- One of two folding blades of an 838 mm drone propeller with 229 mm pitch, turning anticlockwise from above.
- Datum: the blade's pivot, 40 mm from the rotor axis; x toward the tip.
- It turns on a bronze bush, 14 mm outside and 11 mm long, that stays in the blade for good.
- Friction washers, 27 mm across, lie on both faces of the root, 11 mm apart.
- A 10 mm spacer stands at x = -26. The blade must swing 110 degrees either way without touching it.
- At 3,400 rpm: 66 N of lift, plus the blade's own pull.
- Sun, rain, pesticide, and knocks when folded.
- 60,000 a year, cheap enough to replace in the field.

The pull decides the root. I estimate 0.11 kg with its centre 180 mm from the rotor axis, so 0.11 x 0.18 x 356² = 2.5 kN. Moulded PA6-GF30 can take that if the root is generous, and moulding over the bush leaves no fit to work loose.

The root is 40 mm wide and 11 mm thick, which just passes the spacer. A solid lump would cool with voids, so both faces are cored to a 4.5 mm web, rim and boss. That leaves 234 mm² beside the bush, or 11 MPa. On the bush it is 2,500 / (14 x 11) = 16 MPa.

An oval shank of 42 x 6 mm leads into the blade, which is widest, 75 mm, at x = 121 and 16 mm at the tip. The sections are arched by 6 % and set 1 mm below the root's middle, so that pull and lift bend the shank in opposite directions.

The part in CadQuery (millimetres):

```python
"""Blade CCW."""

import math
import cadquery as cq

PROP_D = 838
PROP_PITCH = 229
BLADE_PIVOT = 40
BLADE_CAMBER = 0.06  # the arch of a blade's section, as a share of its chord
BLADE_DROP = 1  # of the arched sections below the root's middle, so that pull and lift cancel each other's bending there
ROOT_T = 11
ROOT_R = 20
ROOT_WALL, ROOT_TAPER, BLADE_BUSH_D = 4.5, 5, 14  # web, rim and boss of a blade's root; the lean of its flanks in plan
RAMP_FROM, RAMP_TO = 12, 30  # from the pivot: the root's rim runs down into the shank
BLADE = [(10, 32, 4, 0), (28, 42, 6, 0.15), (48, 52, 6, 0.65), (78, 70, 5.8, 1), (121, 75, 5.4, 1), (181, 67, 5.2, 1), (246, 54, 4.4, 1),
         (311, 41, 3.4, 1), (356, 30, 2.6, 1), (PROP_D / 2 - BLADE_PIVOT, 16, 2, 1)]  # from the pivot: x, chord, thickness, share of the full pitch
DRAFT = 1
ROOT_ROUND = 1


def tan(degrees):
    return math.tan(math.radians(degrees))


def both_sides(half):
    return half + [(x, -y) for x, y in reversed(half)]


def blade_plane(x, share):
    """A blade's section plane: its x runs along the chord to the leading edge."""
    angle = share * math.atan(PROP_PITCH / (2 * math.pi * (x + BLADE_PIVOT)))
    return cq.Plane(origin=(x, 0, -share * BLADE_DROP), xDir=(0, math.cos(angle), math.sin(angle)), normal=(1, 0, 0))


def aerofoil(plane, chord, thickness, share):
    """Full on the back, hollow on the face, with a land at the trailing edge. Toward the root, as the share of the pitch falls, it fills out to an oval."""
    form = [(0.015, 0.07, 0.16, 0.13, 0.2), (0.08, 0.36, 0.41, 0.25, 0.4), (0.3, 0.94, 0.7, 0.3, 0.5), (0.6, 0.89, 0.56, 0.22, 0.5),
            (0.85, 0.44, 0.3, 0.16, 0.4)]  # share of the chord; of the arch; of the thickness above, below, and to each side in the oval
    nose, land, arch = 0.45 * chord, 0.45, share * BLADE_CAMBER * chord
    back = [(nose - s * chord, rise * arch + max((oval + share * (up - oval)) * thickness, land * (s > 0.5))) for s, rise, up, _, oval in form]
    face = [(nose - s * chord, rise * arch - max((oval + share * (low - oval)) * thickness, land * (s > 0.5))) for s, rise, _, low, oval in form]
    points = [(nose - chord, land), *back[::-1], (nose, 0), *face, (nose - chord, -land)]
    return cq.Workplane(plane).spline(points).close().val()


def root_plan(z, r, end):
    """A blade's root at one level: round about the pivot, and narrowing toward its end."""
    corners = both_sides([(x, x * tan(ROOT_TAPER) - r) for x in (-r, end)])
    plan = (
        cq.Sketch()
        .polygon([*corners, corners[0]])
        .vertices("<X").fillet(r - 1)
        .reset()
        .vertices(">X").fillet(2)
        .reset()
    )
    return plan.moved(cq.Location(cq.Vector(0, 0, z)))


def root_pocket():
    """Cores one face of a blade's root down to the web, between the rim and the boss of the bush. It is open toward the tip."""
    floor, inside = ROOT_WALL / 2, ROOT_R - ROOT_WALL
    boss_r = BLADE_BUSH_D / 2 + ROOT_WALL
    boss = cq.Solid.makeCone(boss_r, boss_r - ROOT_T * tan(DRAFT), ROOT_T, cq.Vector(0, 0, floor), cq.Vector(0, 0, 1))
    return (
        cq.Workplane()
        .placeSketch(*[root_plan(floor + up, inside + up * tan(DRAFT), RAMP_TO) for up in (0, ROOT_T / 2)])
        .loft()
        .cut(cq.Workplane(obj=boss))
        .edges("<Z")
        .fillet(ROOT_ROUND)
    )


def make_blade():
    """It turns anticlockwise from above. It is moulded over its bush."""
    face, pocket = (ROOT_R - ROOT_T / 2 * tan(DRAFT), RAMP_FROM), root_pocket()
    root = (
        cq.Workplane()
        .placeSketch(root_plan(-ROOT_T / 2, *face), root_plan(0, ROOT_R, RAMP_TO), root_plan(ROOT_T / 2, *face))
        .loft(ruled=True)
        .cut(pocket)
        .cut(pocket.mirror("XY"))
    )
    sections = [aerofoil(blade_plane(x, share), chord, thickness, share) for x, chord, thickness, share in BLADE]
    bore = cq.Workplane().circle(BLADE_BUSH_D / 2).extrude(2 * ROOT_T, both=True)
    return root.union(cq.Workplane(obj=cq.Solid.makeLoft(sections))).cut(bore)


result = make_blade()
```
